A braking resistor plugs into a drive through a window in an aluminium shell. The joint round that plug has to keep water and dust out of the drive; the resistor's own casing isn't tight. With the window's centre as datum:

- Window: 12 × 28 mm, corners rounded to 1.5 mm.
- Plug flange: 18.8 × 34.8 mm, held 2.1 mm above the shell by two screws.
- The casing's floor has an opening of 20 × 36 mm round the flange, through which stray water must be able to run off.

Reckon with 150 °C near the resistor, which sits to one side of the window, from 12 mm off its centre, and 11 mm above the shell. Fitters change the resistor on site, so the seal should stay on the shell and take a new plug. One per drive, 5,000 drives a year.

Heat settles the material: at 150 °C the usual EPDM sponge would harden, so this ring is closed-cell silicone sponge, cut on a steel-rule die. Its adhesive back keeps it on the shell when the resistor is changed.

It is 3 mm thick and the flange presses it to 2.1 mm, a squeeze of 30%. Foam this thick also takes up small errors in the plug's height.

The opening matches the window, 12 × 28 mm, so the foam doesn't hang into the plug's way. The ring is 3.2 mm wide, 18.4 × 34.4 mm outside. It lies wholly under the flange and leaves 0.8 mm to the casing's floor, where water can run off outside the seal.

The part in build123d (millimetres):

```python
"""Resistor gasket. The plug's flange presses it on the control shell, round the window.

The window's centre lies at x = 180, y = -14; z = 0 is the shell's face.
"""

from build123d import *

GASKET_T = 1.5
GASKET_W = 3.2
RESISTOR_SOCKET = (180, -14)
BAY_SOCKET = (10, 26)
FOAM_T = 3


def outline(points, radius=0):
    """A closed outline with rounded corners; a third number gives that corner a radius of its own."""
    with BuildSketch() as sketch:
        Polygon(*[p[:2] for p in points], align=None)
        for p in points:
            if r := p[2] if len(p) > 2 else radius:
                fillet(sketch.vertices().sort_by_distance((p[0], p[1], 0))[0], r)
    return sketch.sketch


def frame(u0, u1, v0, v1, radius=0, grow=0):
    return outline([(u0 - grow, v0 - grow), (u1 + grow, v0 - grow), (u1 + grow, v1 + grow), (u0 - grow, v1 + grow)], radius)


def about(centre, size, grow=0, radius=0):
    """A rectangle round that point."""
    return frame(centre[0] - size[0] / 2, centre[0] + size[0] / 2, centre[1] - size[1] / 2, centre[1] + size[1] / 2, radius, grow)


def flat(outer, *holes, thickness=GASKET_T):
    """A die-cut gasket or film."""
    with BuildPart() as part:
        with BuildSketch():
            add(outer)
            for hole in holes:
                add(hole, mode=Mode.SUBTRACT)
        extrude(amount=thickness)
    return part.part


def resistor_window(grow=0):
    """Round the socket that stands up from the housing."""
    return about(RESISTOR_SOCKET, BAY_SOCKET, 1 + grow, 1.5 + grow)


result = flat(resistor_window(GASKET_W), resistor_window(), thickness=FOAM_T)
```
